A pair of ball bearings, 28 mm across, stands 0.3 mm proud of its housing, and this part has to press on the outer ring to keep the pair in place against 540 N of screw thrust. Four M4 screws on a 31 mm square around the shaft, drawn up to about 1 kN each, pull it on; a spacer of 17 mm diameter turns in its middle, and a lock nut turns with the shaft from 7 mm behind the bearing's face. The base lies 28 mm below the shaft's axis, the place is covered and indoors, and 240 are needed a year.

The part is flat with five holes, so it is laser-cut from S235 plate, tumbled and blackened; nothing needs milling.

The 23 mm bore leaves 3 mm round the turning spacer and still covers a 2.5 mm wide band of the outer ring. The inner rings stay free.

The screws set the thickness. The cap is weakest straight across the middle, where the bore leaves 2 x 9.5 = 19 mm of plate. On each side of that line two screws pull with 2,000 N at 15.5 mm, and half of the ring's edge, 14 mm from the axis, pushes back with as much at 8.9 mm on average. The bending moment is 2,000 N x 6.6 mm. With 4.76 mm that is 184 MPa, below the yield point of 235 MPa. A 3 mm plate would reach about 460 MPa, far past it.

The outline is 42 mm square, which leaves 3.2 mm outside each screw hole and 7 mm to the base. The cap ends 2.2 mm before the lock nut.

The model, in build123d:

```python
"""Bearing cap."""

from build123d import *

CLEAR = {3: 3.4, 4: 4.5, 5: 5.5, 6: 6.6, 8: 9}
SIDES = (-1, 1)
CAP = 42
CAP_T = 4.76
CAP_PITCH = 31


def square(pitch):
    return [(a * pitch / 2, b * pitch / 2) for a in SIDES for b in SIDES]


side = CAP
t = CAP_T
bore = 23
pitch = CAP_PITCH
m = 4

with BuildPart() as cap:
    with BuildSketch():
        RectangleRounded(side, side, 5)
        Circle(bore / 2, mode=Mode.SUBTRACT)
        with Locations(*square(pitch)):
            Circle(CLEAR[m] / 2, mode=Mode.SUBTRACT)
    extrude(amount=t)

result = cap.part
```
